A small gear on a planetary gearhead turns a robot's forearm roll shaft. It meshes with a 64-tooth wheel of module 2, 20 mm wide, at 84 mm between centres; the gearhead can be pushed toward the wheel before it is clamped. From the gearhead's mounting face, the wheel's teeth lie 20 to 40 mm away, a fixed pilot stands out 7 mm, and the 16 mm shaft reaches 36 mm, with a 5 mm key. Torque peaks at 50 Nm and reverses constantly. Play shows at the tool, where 0.2 mm is allowed in all. It runs in grease, and 25 are needed a year.

The centre distance and the wheel leave 2 × 84 / 2 − 64 = 20 teeth. At 50 Nm the teeth carry 50 / 0.020 = 2500 N. With a form factor of 0.32 that is 2500 / (20 × 2 × 0.32) = 195 MPa at the root, which case-hardened 16MnCr5 takes. The gear is turned, hobbed, hardened and ground.

The teeth are 22 mm wide and run 2 mm past the wheel on the gearhead's side, so the full face stays in mesh if the pinion sits up to 2 mm short on its shaft. Each tooth is only 0.01 mm thin, since the gearhead is pushed into mesh.

A key alone would rattle at each reversal, so the bore is 0.02 mm under the shaft and is shrunk on. The hub is 30 mm across, below the 35 mm tooth root, so the hob runs out freely. It ends 8 mm from the mounting face, 1 mm clear of the pilot. An M4 set screw sits in the hub.

CAD program (CadQuery, mm):

```python
"""Roll pinion, along z: the gearhead's mounting face lies at z = 116, and its shaft points toward -z."""

import math
import cadquery as cq

LEAD = 0.5  # lead-in chamfer of bores, spigots and shaft ends
SLIP = 0.04  # the keyway is so much wider than its key
SHRINK = 0.04


def polar(r, angle):
    return r * math.cos(math.radians(angle)), r * math.sin(math.radians(angle))


HUB_KEY_DEPTH = 2.3
SET_SCREW_D, MOTOR_KEY = 4, 5
GEAR_FLOOR = 72
ROLL_BACKLASH = 0.02
GEARHEAD_SHAFT_D = 16
GEARHEAD_SEAT = 116

module, teeth = 2, 20
start = GEAR_FLOOR + 4
gear_end = GEAR_FLOOR + 26
end = GEARHEAD_SEAT - 8
tip_r = module * (teeth + 2) / 2
hub_r = 30 / 2
bore_r = (GEARHEAD_SHAFT_D - SHRINK / 2) / 2


def flank(module, teeth, backlash):
    """An involute flank from root to tip: radius, and half the tooth's width in degrees."""
    r = module * teeth / 2
    pressure = math.radians(20)
    base = r * math.cos(pressure)
    low = max(base, r - module)

    def half(at):
        press = math.acos(min(1, base / at))
        return math.degrees(
            (math.pi * module - 2 * backlash) / (4 * r)
            + math.tan(pressure) - pressure - math.tan(press) + press
        )

    return [(r - 1.25 * module, half(low)), *[(at, half(at)) for at in (low, r, r + module)]]


# Gear blank and hub, with the bore
piece = (
    cq.Workplane("XZ")
    .polyline([
        (bore_r + LEAD, start),
        (tip_r - LEAD, start),
        (tip_r, start + LEAD),
        (tip_r, gear_end - LEAD),
        (tip_r - LEAD, gear_end),
        (hub_r, gear_end),
        (hub_r, end - LEAD),
        (hub_r - LEAD, end),
        (bore_r + LEAD, end),
        (bore_r, end - LEAD),
        (bore_r, start + LEAD),
    ])
    .close()
    .revolve(360, (0, 0, 0), (0, 1, 0))
)

# Involute teeth of 20 degrees, one of them on +x
step = 360 / teeth
a, b = [
    [polar(r, s * (step / 2 - half)) for r, half in flank(module, teeth, ROLL_BACKLASH / 2)]
    for s in (1, -1)
]
gap = (
    cq.Workplane("XY", origin=(0, 0, start))
    .moveTo(*b[0])
    .lineTo(*a[0])
    .lineTo(*a[1])
    .threePointArc(a[2], a[3])
    .lineTo(tip_r + 1, a[3][1])
    .lineTo(tip_r + 1, b[3][1])
    .lineTo(*b[3])
    .threePointArc(b[2], b[1])
    .close()
    .extrude(gear_end - start)
)
for k in range(teeth):
    piece = piece.cut(gap.rotate((0, 0, 0), (0, 0, 1), step * (k + 0.5)))

# Keyway
keyway_top = GEARHEAD_SHAFT_D / 2 + HUB_KEY_DEPTH
keyway = (
    cq.Workplane("XY", origin=(keyway_top / 2, 0, start))
    .rect(keyway_top, MOTOR_KEY + SLIP)
    .extrude(end - start)
)
piece = piece.cut(keyway)

# Set screw hole, from +y into the bore
set_screw_hole = (
    cq.Workplane("XZ", origin=(0, hub_r, end - 5.5))
    .circle(SET_SCREW_D / 2)
    .extrude(hub_r - bore_r + 0.5)
)
result = piece.cut(set_screw_hole)
```
